To calibrate a robot's turning axis, a fitter lines up a pointer on the turning frame with a small scale on the base. This part holds the scale.

Datum: midway between two M6 threads, 36 mm apart from left to right, in the base's top face.
- Scale: a plate 40 x 12 x 1, to be glued on with its middle 37 mm behind and 8 mm left of the datum, its underside 79 mm up. It lies skewed, its length 25° off the left-right line.
- A connector box begins 17 mm behind the datum. Its lid is 74 mm up and has to stay free of contact.
- No load but an occasional knock; it must not creep out of place.
- 400 needed each year, indoors.

The scale has to float over a lid that it may not touch, so the bracket climbs in front of the box and then reaches back over it. A folded strip of 2.5 mm steel does this in one piece, laser cut and bent without special tools.

The foot has two 6.6 mm holes for the M6 screws. The riser's outer face stands about 15 mm behind the datum, just short of the box. The shelf's underside is at 76.75 mm, which leaves 2.75 mm over the lid, and its top at 79.25 mm carries the scale.

The strip is 70 mm wide, enough for the skewed scale with room round it, and stiffer against a knock than a narrow one. It ends with the shelf, 60 mm behind the datum. The scale reaches back only 51 mm, and it takes over 200 N to push the bracket against the box. A shelf that ended 88 mm behind the datum, with another 70 mm of rise there, would carry nothing more and give a knock a long lever: some 65 N backward on its top would lower the shelf's rear edge by 2.75 mm, onto the lid.

CAD program (FreeCAD, mm):

```python
"""Sync bracket."""

import FreeCAD as App
import Part
from FreeCAD import Vector

CLEAR = {3: 3.4, 4: 4.5, 5: 5.5, 6: 6.6, 8: 9, 10: 11, 12: 13.5, 16: 17.5}
SHEET = 2.5
BEND_R = 3

SYNC_BOLTS = [(0, -18), (0, 18)]
SYNC_SHELF = 78
SYNC_BRACKET = [(12, SHEET / 2), (-14, SHEET / 2), (-14, SYNC_SHELF), (-60, SYNC_SHELF)]


def fold(line, y0, y1):
    """The sheet along a line (x, z) that runs level, up and level again, bent at its two corners."""
    (start, low), (wall, _), (_, high), (end, _) = line
    half = SHEET / 2
    inside = [(wall + half, low + half), (wall - half, high - half)]
    outside = [(wall - half, low - half), (wall + half, high + half)]
    corners = [
        (start, low - half),
        outside[0],
        inside[1],
        (end, high - half),
        (end, high + half),
        outside[1],
        inside[0],
        (start, low + half),
    ]
    points = [Vector(x, y0, z) for x, z in corners]
    sheet = Part.Face(Part.makePolygon(points + points[:1])).extrude(Vector(0, y1 - y0, 0))
    for bends, radius in ((inside, BEND_R), (outside, BEND_R + SHEET)):
        edges = [
            e for e in sheet.Edges
            if any(abs(e.CenterOfMass.x - x) < 1e-4 and abs(e.CenterOfMass.z - z) < 1e-4 for x, z in bends)
        ]
        sheet = sheet.makeFillet(radius, edges)
    return sheet


bracket = fold(SYNC_BRACKET, -27, 43)
for x, y in SYNC_BOLTS:
    bracket = bracket.cut(Part.makeCylinder(CLEAR[6] / 2, SHEET + 2, Vector(x, y, -1)))

result = bracket
Part.show(result)
```
